Sensors on a lifting carriage tell the cradle's height from a metal flag. The flag hangs on an upright rail beside the cradle, and something must hold that rail at its distance.

- On the cradle's side is a mild steel plate, 105 x 60 x 10 mm, with its long side level. Its outer face and centre are the datum. Its four screws lie 30 mm to each side and 15 mm up and down, and must stay reachable.
- The rail's rear face is 101 mm out. Two M5 screws pass through it, 10 mm above and below the centre line.
- Rail and flag weigh about 1 kg and reach 390 mm below the centre line.
- The flag passes the sensors at 1.5 mm, so it must not swing.
- At the lowest position a cover comes within 47 mm below the centre line.
- 20 a year.

Weight is no issue here; the flag's narrow gap is. The long rail acts as a lever that twists its holder, so I use a solid bar instead of a bent bracket.

It is S235 flat bar, 25 mm wide and 40 mm high, sawn to 101 mm and welded to the plate. The 25 mm width leaves 17.5 mm from its side to the centres of the plate's screws, so a key reaches them. The 40 mm height gives the rail a tall seat against tilting, and 27 mm still remain above the cover.

The outer end has two M5 threads, 12 mm deep and 20 mm apart, one above the other. With two screws the rail cannot turn. The post itself has no adjustment, which keeps it stiff; the gap has to be set at the plate's screws.

The model, in CadQuery:

```python
"""Flag post. The plate's outer face is z = 0, with its centre at the origin; z points outward and y up."""

import cadquery as cq

PITCH = {3: 0.5, 4: 0.7, 5: 0.8, 6: 1, 8: 1.25, 10: 1.5, 12: 1.75, 16: 2, 20: 2.5, 24: 3, 27: 3}
TAG_SCREWS = [(0, -10), (0, 10)]
FLAG_RAIL_Y = -331
CRADLE_W = 440
FLAG_PLATE = (105, 60, 10)


def tap(seats, m, depth):
    """A blind thread; its core hole runs three pitches further."""
    pitch = PITCH[m]
    core = seats.hole(round(m - pitch, 1), depth + 3 * pitch)
    return core.pushPoints(TAG_SCREWS).hole(m, depth)


length = -FLAG_RAIL_Y - CRADLE_W / 2 - FLAG_PLATE[2]
piece = cq.Workplane("XY").box(25, 40, length, centered=(True, True, False))
piece = tap(piece.faces(">Z").workplane().pushPoints(TAG_SCREWS), 5, 12)

result = piece
```
